100 a year of a plain bearing, two to each cart. It lets the front caster beam swing on its pin as the floor changes, about 1.3° each way, with up to 8 t on it.

The pin is ground to 59.8 mm. The bush sits in the end of a steel hub with a 70 mm bore; the hub's end face is flat out to 103 mm, and its bore is free for 129 mm inwards. The frame's face is 4 mm away from the hub's end. The bush carries up to 79 kN across, and about 2.4 kN along the pin from the casters' rolling drag. Grease comes from the inner end. There is dust about, and nobody will look at it for years.

Slow swinging under a standing load never builds an oil film, so the bearing must put up with bare contact between greasings. Phosphor bronze on a ground steel pin does. It is turned from tube, parted off, and its flange is faced.

The bush is 60 long over all, and its bore 58.5 between the chamfers, so the mean pressure is at most 79,000 / (59.8 x 58.5) = 22.6 MPa. A flange in one piece with it takes the push along the pin and saves a loose washer. It is 95 across, inside the hub's flat face, and 3.5 thick, which leaves 0.5 mm of the 4 mm gap as play.

The outside is 70.06 for a press fit in the 70 mm bore. Pressing closes the bore by about as much, so I turn that to 60.06 and expect 60, with 0.2 mm round the pin. A 2 mm lead at the inner end of the seat starts it straight.

The part in FreeCAD (millimetres):

```python
"""Rocker bush."""

import FreeCAD as App
import Part
from FreeCAD import Vector

PIN_D = 60
BUSH_OD, BUSH_L, BUSH_FLANGE_D, BUSH_FLANGE, BUSH_TIGHT = 70, 60, 95, 3.5, 0.06


def bush_profile():
    """The bore is wide by as much as it closes when the bush is pressed in."""
    r, seat, big, end = (PIN_D + BUSH_TIGHT) / 2, (BUSH_OD + BUSH_TIGHT) / 2, BUSH_FLANGE_D / 2, BUSH_FLANGE - BUSH_L
    return [(r + 0.5, end), (seat - 1, end), (seat, end + 2), (seat, 0), (big, 0), (big, BUSH_FLANGE), (r + 1, BUSH_FLANGE), (r, BUSH_FLANGE - 1), (r, end + 0.5)]


profile = [Vector(x, 0, z) for x, z in bush_profile()]
face = Part.Face(Part.makePolygon(profile + profile[:1]))

result = face.revolve(Vector(0, 0, 0), Vector(0, 0, 1), 360)
Part.show(result)
```
